The neck by which a pipette carousel is carried; it also locks six holders down. Datum: the axis, and z = 0 at the top of the rotor's sleeve.

- Holders' pegs rise to z = 2 at radius 23.5 to 25.8 mm and must be held down.
- The sleeve is a hexagon inside, 38 mm across flats, with a notch 12.5 mm wide through the middle of each flat, from the top down to the floor.
- Inside the sleeve, in each corner, every 60°, a ledge reaches in to radius 17 mm: 7 mm wide, 2.5 mm thick, top at z = 0, with an end wall below. Under each are a bead to radius 19.2 mm and, behind it, a 45° catch.
- The floor is at z = -15.5; a screw head 8 mm wide rises from it to z = -11.4.
- On top sits a knob of 32 mm radius, with four 3.5 mm pins, 2.5 mm long, at radius 10 mm, and a 4.2 mm screw from below.
- Locks by a part turn, without tools, under 25 N at the knob's rim; must not seem locked when it isn't.
- 100 N lift; ethanol wipes; 20,000 a year.

Lifting and clicking ask for opposite things, one stiff and one springy, so I give them separate features on one ASA moulding. Three lugs, 4 mm wide and 3 mm high, carry the 100 N under three ledges. Between them, three fingers 1.8 mm thick have teeth that snap over the beads. The bend is about 1 mm at 15.2 mm from the root, a strain of 1.5 × 1.8 × 1.0 / 15.2² = 1.2%.

The teeth meet the beads 16° before home and the lugs reach their ledges at 13°. A handle turned only until it resists therefore lifts off again. Behind the beads, the 45° catches draw the teeth down and press the flange onto the pegs, which lie under a step 1 mm high, cut into its underside from radius 23 mm out through the rim.

The neck is hollow, about 35 mm thick, and leaves 39 mm between flange and knob for the fingers. A screwdriver reaches the knob's screw through the bore. Two slides in the mould form the lugs and teeth. They leave sideways under the flange, so the step over the pegs is open at the rim: a closed groove's outer wall, 1 mm high from radius 26.2 mm to the rim, would trap them. The open step leaves the flange 2.5 mm thick there.

The part in build123d (millimetres):

```python
"""Handle, z from the underside of its flange, which lies 1 mm above the top of the rotor's sleeve."""

from build123d import *

STATIONS = 6
PITCH = 360 / STATIONS
WALL, DRAFT, PLAY = 2.5, 0.6, 0.15  # play on each side of a moulded fit
FLANGE_R = 27.4
FLANGE_T = 3.5
LEDGE_R = 17
LEDGE_W = 7
LEDGE_T = 2.5
PEG_H = 2
FLANGE_GAP, PEG_STEP_R = 1, 23  # the step over the pegs runs out through the rim, to let the mould's slides leave
NECK_R, NECK_TOP_R, NECK_H = 17.7, 16.4, 42.5
LUGS, LUG_R, LUG_W, LUG_H, LUG_PLAY = 3, 18.8, 4, 3, 0.4
LUG_Y, LUG_TOP = (LEDGE_W - LUG_W) / 2, -FLANGE_GAP - LEDGE_T - LUG_PLAY  # a lug reaches its ledge only when the tooth is on the bead
BORE_R, SKIRT_R, SKIRT_L = 14.5, LEDGE_R - 0.2, 16
FINGER_X, FINGER_W, FINGER_T, SLIT = 15.2, 9.5, 1.8, 2.5  # flat spring fingers, drawn slack; locked, they stay bent by 0.45
TOOTH, TOOTH_H = [(15.5, -0.8), (19.8, -1.9), (20.15, -1.3), (20.2, -0.5), (18.6, 1.4), (15.5, 1.7)], 1.6
KEYS, KEY_R, KEY_D = 4, 10, 3.5  # pins that key the knob to the neck
KNOB_SCREW_D = 4.2


def corners(sketch, *points):
    """The sketch's vertices nearest to the points."""
    return [sketch.vertices().sort_by_distance((*p, 0))[0] for p in points]


rim, root, ceiling = (FLANGE_R - 0.1, FLANGE_T), (NECK_R, FLANGE_T), (BORE_R - 0.7, NECK_H - WALL)
with BuildPart() as handle:
    with BuildSketch(Plane.XZ) as section:
        Polygon((BORE_R, -SKIRT_L), (SKIRT_R - 0.2, -SKIRT_L), (SKIRT_R, 0), (FLANGE_R, 0), rim, root, (NECK_TOP_R, NECK_H),
                (0, NECK_H), (0, NECK_H - WALL), ceiling, align=None)
        fillet(corners(section, rim, root, ceiling), 1.2)
        with Locations((PEG_STEP_R, 0)):
            Trapezoid(FLANGE_R + 1 - PEG_STEP_R, PEG_H - FLANGE_GAP, 85, align=Align.MIN, mode=Mode.SUBTRACT)
    revolve()
    with BuildSketch():  # gaps in the skirt for the fingers
        with PolarLocations(BORE_R, LUGS, PITCH):
            Rectangle(3 * WALL, FINGER_W + 2 * SLIT)
    extrude(amount=-SKIRT_L, taper=-DRAFT, mode=Mode.SUBTRACT)
    with BuildSketch():  # fingers
        with PolarLocations(FINGER_X, LUGS, PITCH):
            Rectangle(FINGER_T, FINGER_W)
    extrude(amount=-SKIRT_L, taper=DRAFT)
    with BuildSketch(Plane.XY.offset(-SKIRT_L)):  # their teeth
        with PolarLocations(0, LUGS, PITCH):
            Polygon(*TOOTH, align=None)
    extrude(amount=TOOTH_H)
    with BuildSketch(Plane.XY.offset(LUG_TOP - LUG_H)):  # lugs
        with PolarLocations(0, LUGS), Locations((LUG_R, LUG_Y)):
            Rectangle(3 * LUG_W, LUG_W)
        Circle(LUG_R, mode=Mode.INTERSECT)
        Circle(BORE_R + 1, mode=Mode.SUBTRACT)
    extrude(amount=LUG_H)
    with Locations((0, 0, NECK_H)):
        Hole(KNOB_SCREW_D / 2 + 2 * PLAY, WALL)
        with PolarLocations(KEY_R, KEYS):
            Hole(KEY_D / 2 + PLAY, WALL)

result = handle.part
```
